- Outermost piece at each end of a carriage: backs a 1 mm rubber wiper and takes the blow of the end stops.
- Datum: middle of the guiding channel's underside, z up.
- Behind it: the rubber, from z 16.5 to 45.5, and two steel sleeves at x ±22.5, z 32. The sleeves' end faces reach from 3.2 to 5.4 mm diameter.
- In front: M3 button-head screws through the sleeves. Round each head a rubber stop lands on a ring from about 6 to 12 mm diameter, with 1.04 kN in a stall.
- Steel channel, not to be touched: walls 60 mm apart, ball grooves of 3.2 mm radius round x ±29.75, z 22.5.
- Also passing through: a 15 mm screw at x 0, z 32, and a nipple, 7 mm over corners, at x 16.5, z 40.
- Dust and grease. 1,000 a year.

The stop presses outside the sleeve that supports the plate, so the plate is bent like a washer. The lever is about 2.1 mm. Taken round the sleeve's 17 mm edge, 1.04 kN gives 6 x 1,040 x 2.1 / 17 = about 770 N/mm² in 1 mm sheet. Soft stainless would stay dished, so it is hard 301 strip. This figure leaves out the rubber's support and is to be tested.

- Hard strip is awkward to punch. The laser cuts it without a tool, and tumbling takes off the edges.
- Outline: 0.7 mm clear of walls and grooves, close enough to back the rubber near its lip. Rounded lobes follow it into the ball grooves.
- Holes: 3.4 mm for the M3 screws, which leaves the sleeves a bearing ring from 3.4 to 5.4 mm. 17 mm clears the screw by 1 mm all round, and 7.5 mm passes the nipple.

CAD program (CadQuery, mm):

```python
"""Wiper plate."""

import cadquery as cq

AXIS_Z = 32
THREAD = {2.5: (0.45, 2.05, 2.9), 3: (0.5, 2.5, 3.4), 4: (0.7, 3.3, 4.5), 5: (0.8, 4.2, 5.5), 6: (1, 5, 6.6)}
CHANNEL_W = 60
GUIDE_BALL = 6.35
GUIDE_X, GUIDE_Z = 29.75, 22.5
CAP_SCREWS = [(s * 22.5, AXIS_Z) for s in (1, -1)]
CAP_CORNER = 2
CAP_Z = (16.5, 45.5)
GREASE_AT = (16.5, 40)
NIPPLE_HOLE = 7.5
WIPER_PLATE_T, WIPER_PLATE_GAP, WIPER_PLATE_BORE = 1, 0.7, 17


def wiper_outline(gap, bore, screw_hole):
    """Follows the rail's walls and grooves at that distance; x and y are the stage's -x and z."""
    return (
        cq.Sketch()
        .push([(0, sum(CAP_Z) / 2)])
        .rect(CHANNEL_W - 2 * gap, CAP_Z[1] - CAP_Z[0])
        .reset()
        .vertices()
        .fillet(CAP_CORNER)
        .reset()
        .push([(GUIDE_X, GUIDE_Z), (-GUIDE_X, GUIDE_Z)])
        .circle(GUIDE_BALL / 2 - gap)
        .reset()
        .push([(0, AXIS_Z)])
        .circle(bore / 2, mode="s")
        .reset()
        .push(CAP_SCREWS)
        .circle(screw_hole / 2, mode="s")
        .reset()
        .push([(-GREASE_AT[0], GREASE_AT[1])])
        .circle(NIPPLE_HOLE / 2, mode="s")
        .reset()
        .clean()
    )


result = (
    cq.Workplane("XY")
    .placeSketch(wiper_outline(WIPER_PLATE_GAP, WIPER_PLATE_BORE, THREAD[3][2]))
    .extrude(WIPER_PLATE_T)
)
```
